When a model aircraft's wing is pushed home, a sprung tongue on it snaps into this catch in the foam fuselage and keeps the wing from sliding off. Measured inward from the joint plane and up from the latch's base line, the tongue reaches 11 mm in, is 11 mm wide and 2.3 thick, and has its underside at 1.8 mm. Below it hangs a barb 6 mm wide and 1.6 deep, with a square face 4 mm in and a ramp that ends 9.5 mm in. Pressing a button lifts the tongue 1.5 mm at the joint plane and about 1.8 mm at the barb. The foam leaves room 25 mm deep, 24 wide and 9 high. Somebody may pick up the whole 1.5 kg aircraft by one wing, which pulls with 15 N. 10,000 catches a year, two for each aircraft.

The catch is an open channel with a window in its floor. The tongue slides in above the floor and the barb drops through. The window ends 3.5 mm in, which gives the barb 0.5 mm of play, so the latch still clicks when the foam is not quite closed up.

Between window and front edge a bar 3.2 mm wide takes the pull. At 15 N over its 7 mm span it sees about 10 MPa, which suits nylon. A slope on the floor's front edge leads the tongue in.

Floor and walls are 1.5 to 1.7 mm thick, and the whole is 15.7 x 20 x 7 mm. The top is open, with the foam above it. That leaves the tongue room to lift, and lets channel and window form in one mould direction with no slides. The channel's sides have 1 degree of draft.

The part in build123d (millimetres):

```python
"""Latch catch. A channel with a window for the barb.."""

from build123d import *

DRAFT = 2  # on the walls of the foam mouldings
LATCH_W = 20
LATCH_H = 7
CATCH_L = 16
LATCH_T = 1.7
TONGUE_W = 11
BARB_AT = -4
BARB_PLAY = 0.5


def outline(points, radius=0, plane=Plane.XY):
    """A polygon with round corners, facing along the plane's normal."""
    turn = sum(a[0] * b[1] - a[1] * b[0] for a, b in zip(points, [*points[1:], points[0]]))
    face = Face(Wire.make_polygon(points if turn > 0 else points[::-1]))
    return plane * (face.fillet_2d(radius, face.vertices()) if radius else face)


def oblong(u0, u1, v0, v1):
    return [(u0, v0), (u1, v0), (u1, v1), (u0, v1)]


def drafted(points, plane, depth, draft=DRAFT, radius=0):
    """A prism on that outline, which narrows by the draft (or widens, if it is negative)."""
    face = outline(points, radius, plane)
    return Solid.extrude_taper(face, plane.z_dir * depth, draft) if draft else Solid.extrude(face, plane.z_dir * depth)


def block(x0, x1, y0, y1, z0, z1, frame=Plane.XY):
    return drafted(oblong(x0, x1, y0, y1), frame.offset(z0), z1 - z0, 0)


side = LATCH_W / 2
with BuildPart() as catch:
    with BuildSketch():
        add(outline(oblong(-CATCH_L, -0.3, -side, side)))
    extrude(amount=LATCH_H, taper=0.6)
    channel = drafted(oblong(LATCH_T - CATCH_L, 3, LATCH_T - side, side - LATCH_T), Plane.XY.offset(LATCH_T), LATCH_H, -1)
    add(channel.fillet(0.8, channel.edges()), mode=Mode.SUBTRACT)
    add(block(BARB_AT - 6.5, BARB_AT + BARB_PLAY, -3.5, 3.5, -1, LATCH_T + 1), mode=Mode.SUBTRACT)
    add(drafted([(-2, LATCH_T + 0.2), (0.4, LATCH_T - 1), (0.4, LATCH_T + 0.2)], Plane.XZ.offset(-TONGUE_W / 2 - 1), TONGUE_W + 2, 0), mode=Mode.SUBTRACT)  # lead-in for the tongue

result = catch.part
```
